Dirt passes from the roller's hood into the dust box through a mouth on a 45 degree slope. The joint there needs a seal that stays on the hood when the box is lifted out, about once a day.

Datum: the middle of the mouth, on the hood's sloping face. The mouth's rubber lip covers 74 mm across by 21.2 mm along the slope and stands 1 mm high. Its edges rise vertically, not square to the slope, so its top lies 1 mm further up the slope than its foot; stay outside it. The hood's face ends 14.8 mm up the slope from the datum and runs on at least 20 mm down it. Across, there is 90 mm to each side. The box has a flat, parallel face that comes to rest 1.77 mm from the hood's. It arrives straight from above, so it slides less than 1 mm on the seal.

Suction is up to 4,000 Pa, with dust, hair and some damp. Closing must take hardly any force, as the box has only its catches to hold it down. Yearly need: 1,000,000.

A flat gap, light closing force and hardly any sliding suit a plain foam frame, so I die cut it from self-adhesive foam sheet. The adhesive keeps it on the hood.

The sheet is 2.5 mm thick. In the 1.77 mm gap it is squeezed by 0.73 mm, or three tenths. That takes up some unevenness of both faces and still leaves the foam soft.

The opening is 75 x 23.4 mm, which clears the foot of the rubber lip by 0.5 mm at the ends and 1.1 mm above and below. As the lip leans up the slope, only 0.1 mm is left above it at its top, even with the frame stuck on flush with the upper end of the hood's face. Neither die cutting nor sticking on is that exact, so as drawn some frames will lie on the lip. The opening must grow from 23.4 to 24.4 mm: that leaves 0.6 mm above the lip, and narrows the long strips given below to 2.6 mm. Outside, the frame measures 84 x 29.6 mm: its upper edge comes just to the end of the hood's face. That leaves strips 4.5 mm wide at the ends and 3.1 mm along the long sides. The corners are rounded, 6 mm outside and 3 mm inside.

The model, in build123d:

```python
"""Mouth gasket. It lies on the hood's slope, and the box squeezes it by three tenths."""

from build123d import *

MOUTH_GASKET = (84, 29.6, 2.5)


def oblong(x0, x1, y0, y1, r=0, grow=0):
    (x0, x1), (y0, y1) = sorted((x0, x1)), sorted((y0, y1))
    with BuildSketch() as sketch:
        with Locations(((x0 + x1) / 2, (y0 + y1) / 2)):
            if r:
                RectangleRounded(x1 - x0 + 2 * grow, y1 - y0 + 2 * grow, r)
            else:
                Rectangle(x1 - x0 + 2 * grow, y1 - y0 + 2 * grow)
    return sketch.sketch


def tiles(points, width, depth, r=0):
    with BuildSketch() as sketch:
        with Locations(*points):
            add(oblong(-width / 2, width / 2, -depth / 2, depth / 2, r))
    return sketch.sketch


def prism(sketch, start, end, draft=0, on=Plane.XY):
    """The sketch drawn from start to end along the plane's normal, narrowing by draft as it goes."""
    with BuildPart() as solid:
        extrude(sketch, abs(end - start), taper=draft)
    part = solid.part if solid.part.center().Z * (end - start) > 0 else solid.part.mirror(Plane.XY)
    return on.offset(start).location * part


def pad(*args, **words):
    add(prism(*args, **words))


def pocket(*args, **words):
    add(prism(*args, **words), mode=Mode.SUBTRACT)


wide, long, thick = MOUTH_GASKET
with BuildPart() as gasket:
    pad(tiles([(0, 0)], wide, long, 6), 0, thick)
    pocket(tiles([(0, 0)], wide - 9, long - 6.2, 3), 0, thick)

result = gasket.part
```
